- Vacuum nozzle for small electronic chips from 2.0 x 1.2 mm, up to 1.5 g, at 60 kPa. Pushed on and pulled off by hand.
- Datum: lower end of the peg that it sits on; heights go up.
- Peg: 3.99 mm across and 7.8 mm high, 2 mm bore. Its lowest 1.2 mm tapers to 3.1 mm, which leads it through the balls and the O-ring. Ring groove centred at 5.65 mm, 3.1 mm at the root, 20 degree flanks.
- Three 2 mm balls latch in the groove, pressed in by a rubber sleeve: 6.3 mm free bore, 8.6 mm outside, 5.5 mm long. Balls and sleeve stay with the nozzle.
- O-ring 4 x 1 mm on the peg.
- A shaft end, 4.97 mm across, stands at 9.4 mm and comes down to 7.9 mm as the nozzle gives.
- The tip touches the part at -8 mm, within 0.1 mm of the axis. Hard chips rub on it all day.
- A camera looks up and needs a dark ground at least 16 mm across. Nothing may be wider than 22 mm.
- 400 a year with new heads.

A 1.2 mm chip must cover the hole, so the tip's bore is 1 mm. It holds 0.785 mm² x 0.06 N/mm² = 0.047 N, about three times the weight of 1.5 g. The tip is 1.6 mm across and widens to 2.6 mm at its root.

The nozzle is turned from C45 and hardened against the chips; socket and tip are then ground, and blackening gives the camera its ground, a 19 mm disc. The 4 mm socket has 0.01 mm of play on the peg.

Three pockets are drilled from outside to a stop. Their points don't quite break through to full width, which keeps the balls in when the nozzle is off. They lie at 5.5 mm, 0.15 mm below the middle of the peg's groove, so the balls draw the nozzle onto the peg's end. The O-ring's groove lies below the pockets, so they can't leak.

The sleeve sits on a 6.7 mm neck, 4.8 mm long, and its top 0.7 mm is stretched over a 7.2 mm barb, whose edge holds it. At the top the bore opens to 5.4 mm and passes over the shaft's end.

The part in CadQuery (millimetres):

```python
"""Nozzle. The origin lies 44 mm above the brief's datum: the peg's lower end, which the nozzle seats on, is at z = -44. Hardened against the parts that it places. The disc is the dark ground for the camera."""

from math import radians, tan
import cadquery as cq

LEAD_IN = 0.3
SMALL_LEAD_IN = 0.2
AIR_BORE = 2
SHAFT_FOOT_Z = -34.6
CUSHION_TRAVEL = 1.5
PEG_D, PEG_FOOT_Z, PEG_TOP_Z = 4, -44, SHAFT_FOOT_Z - CUSHION_TRAVEL - 0.1  # the peg, which the nozzle is pushed onto
GROOVE_W = 1.3
NOZZLE_GROOVE_D, NOZZLE_SEAL_Z = 5.7, PEG_FOOT_Z + 2.9
NOZZLE_TOP_Z, TIP_Z = -34.5, -52
BAND_D, BAND_L = 8.6, 5.5
DISC_D, CROWN_D, CROWN_FOOT_D, DISC_TOP_Z, RIM_Z, RIM_T = 19, 14.6, 16, -40.6, -41.2, 0.5
CONE_D, CONE_Z, STEP_L = 5, -44.7, 0.6
TIP_ROOT_D, TIP_D = 2.6, 1.6
NOZZLE_NECK_D = 6.7
TIP_BORE = 1
THROAT_Z = -45
BARB_D, BARB_L = 7.2, 0.7  # keeps the band on the neck
SKIRT_BORE = 5.4  # the nozzle's top rises over the shaft's end as the cushion gives
DETENT_Z = -38.5
DETENT_ANGLES = (30, 150, 270)
DRILL_POINT, POCKET_TIP_R, BALL_POCKET_D = 118, 1.4, 2.05  # the pockets' points keep the balls captive


def turned(*points):
    """A round piece, from the (diameter, z) corners of its half section."""
    return (
        cq.Workplane("XZ")
        .polyline([(d / 2, z) for d, z in points])
        .close()
        .revolve(360, (0, 0, 0), (0, 1, 0))
    )


def point_length(d):
    """How far a drill's point runs ahead of its full diameter."""
    return d / 2 / tan(radians(DRILL_POINT / 2))


def drilled(d, length):
    """A drilled hole, with its point at the origin."""
    return turned((0, 0), (d, point_length(d)), (d, length), (0, length))


BAND_Z = NOZZLE_TOP_Z - BAND_L
NOZZLE_BACK = [
    (BARB_D - 2 * LEAD_IN, NOZZLE_TOP_Z),
    (BARB_D, NOZZLE_TOP_Z - LEAD_IN),
    (BARB_D, NOZZLE_TOP_Z - BARB_L),
    (NOZZLE_NECK_D, NOZZLE_TOP_Z - BARB_L),  # the neck, behind the barb
    (NOZZLE_NECK_D, BAND_Z),
    (BAND_D, BAND_Z),
    (BAND_D + 2 * (BAND_Z - DISC_TOP_Z), DISC_TOP_Z),
    (CROWN_D, DISC_TOP_Z),
    (CROWN_FOOT_D, RIM_Z),
    (DISC_D, RIM_Z),
]
NOZZLE_FRONT = [
    (DISC_D, RIM_Z - RIM_T),
    (CONE_D, CONE_Z),
    (CONE_D, CONE_Z - STEP_L),
    (TIP_ROOT_D, CONE_Z - STEP_L),
    (TIP_D, TIP_Z),
]

nozzle = turned((TIP_BORE, NOZZLE_TOP_Z), *NOZZLE_BACK, *NOZZLE_FRONT, (TIP_BORE, TIP_Z))

# the skirt's bore and the peg's, each with its lead-in
bore = turned(
    (0, NOZZLE_TOP_Z),
    (SKIRT_BORE + 2 * LEAD_IN, NOZZLE_TOP_Z),
    (SKIRT_BORE, NOZZLE_TOP_Z - LEAD_IN),
    (SKIRT_BORE, PEG_TOP_Z),
    (PEG_D + 2 * SMALL_LEAD_IN, PEG_TOP_Z),
    (PEG_D, PEG_TOP_Z - SMALL_LEAD_IN),
    (PEG_D, PEG_FOOT_Z),
    (0, PEG_FOOT_Z),
)
groove = (
    cq.Workplane("XY", origin=(0, 0, NOZZLE_SEAL_Z - GROOVE_W / 2))
    .circle(NOZZLE_GROOVE_D / 2)
    .extrude(GROOVE_W)
)
throat = drilled(AIR_BORE, NOZZLE_TOP_Z - THROAT_Z).translate((0, 0, THROAT_Z))
nozzle = nozzle.cut(bore).cut(groove).cut(throat)

pocket = (
    drilled(BALL_POCKET_D, NOZZLE_NECK_D)
    .rotate((0, 0, 0), (0, 1, 0), 90)
    .translate((POCKET_TIP_R, 0, DETENT_Z))
)
for angle in DETENT_ANGLES:
    nozzle = nozzle.cut(pocket.rotate((0, 0, 0), (0, 0, 1), angle))

result = nozzle
```
